- Takes up tooth play in a robot wrist's gear pair. It runs loose beside a fixed 20-tooth pinion, and a spring turns it against the ring gear's opposite flanks.
- Ring gear: 90 teeth, module 1.5, 20° pressure angle, 22 mm wide, centre distance 82.5 mm.
- The fixed pinion needs at least 15 mm of that width.
- Shaft: ground, 19.96 mm across.
- Spring: a C of flat steel behind this piece, 21 mm inside, 2 mm thick and 14 mm wide, pinned to the shaft. Its free end must push this piece round, through the C's gap of about 34°.
- Spring torque: 4.4 N m at the shaft.
- Runs in grease with small, constant relative movement.
- 1,800 a year.

It must mesh like the pinion beside it, so it has the same 20 teeth of module 1.5. The spring loads them with 4.4 / 0.015 = 293 N. On a 6 mm width that is about 100 MPa at the root, and 16 mm of the ring gear stays free for the drive.

The spring needs something to push on. I leave a lug on the gear's rear, 6 mm wide and 14 mm long, so that it meets the spring's whole width. It reaches from the bore out to a radius of 12.5 mm, level with the spring's outside. About 385 N acts on it, and at its root it sees some 180 MPa.

The blank is turned with a full collar, and all but the lug is milled away. A separate pin would need a hole in the 3 mm of metal between bore and tooth roots. The piece is hobbed and case-hardened because flanks and bore rub all the time. The 20 mm bore is ground and leaves 0.04 mm of play.

The model, in CadQuery:

```python
"""Scissors gear."""

import math
import cadquery as cq

BREAK = 0.5
PRESSURE_ANGLE, WRIST_BACKLASH = 20, 0.03  # the wheel's play in modules: in the wrist, scissors gears take it up
WRIST_MODULE = 1.5
WRIST_TEETH = 20
SCISSORS = dict(width=6, bore=20, lug=6)
C_SPRING = dict(r=10.5, t=2, width=14)


def tip_r(module, teeth):
    return module * (teeth + 2) / 2


def scissors_outline():
    """As turned: all of the collar but a lug is milled away."""
    bore, collar, r = SCISSORS["bore"] / 2, C_SPRING["r"] + C_SPRING["t"], tip_r(WRIST_MODULE, WRIST_TEETH)
    bottom, top = -C_SPRING["width"], SCISSORS["width"]
    return [
        (bore, bottom),
        (collar - BREAK, bottom),
        (collar, bottom + BREAK),
        (collar, 0),
        (r - BREAK, 0),
        (r, BREAK),
        (r, top - BREAK),
        (r - BREAK, top),
        (bore + BREAK, top),
        (bore, top - BREAK),
    ]


def half_tooth(module, teeth, r, play):
    """Half the angle that an involute tooth takes at a radius."""
    angle = math.radians(PRESSURE_ANGLE)
    pitch, thick = module * teeth / 2, module * math.pi / 2 - play

    def involute(radius):
        a = math.acos(min(pitch * math.cos(angle) / radius, 1))
        return math.tan(a) - a

    return thick / 2 / pitch + involute(pitch) - involute(r)


def tooth_gaps(module, teeth, width, play):
    """All that a hob takes from a blank; a tooth stands on +x."""
    root, tip = module * (teeth / 2 - 1.25), tip_r(module, teeth) + 0.1
    start = max(root, module * teeth / 2 * math.cos(math.radians(PRESSURE_ANGLE)))
    middle = (2 * start + tip) / 3

    def at(r, side, n):
        angle = 2 * math.pi * n / teeth + side * half_tooth(module, teeth, r, play * module)
        return r * math.cos(angle), r * math.sin(angle)

    gaps = cq.Workplane("XY").circle(tip + module).moveTo(*at(root, -1, 0))
    for k in range(teeth):
        if root < start:
            gaps = gaps.lineTo(*at(start, -1, k))
        gaps = (
            gaps.threePointArc(at(middle, -1, k), at(tip, -1, k))
            .lineTo(*at(tip, 1, k))
            .threePointArc(at(middle, 1, k), at(start, 1, k))
        )
        if root < start:
            gaps = gaps.lineTo(*at(root, 1, k))
        gaps = gaps.lineTo(*at(root, -1, k + 1))
    return gaps.close().extrude(width)


blank = cq.Workplane("XZ").polyline(scissors_outline()).close().revolve(360, (0, 0), (0, 1))

lug = (
    cq.Workplane("XY", origin=(0, 0, -C_SPRING["width"]))
    .box(2 * SCISSORS["bore"], SCISSORS["lug"], C_SPRING["width"], centered=(False, True, False))
)
milled = cq.Workplane("XY").circle(SCISSORS["bore"]).extrude(-C_SPRING["width"]).cut(lug)

result = blank.cut(milled).cut(tooth_gaps(WRIST_MODULE, WRIST_TEETH, SCISSORS["width"], WRIST_BACKLASH))
```
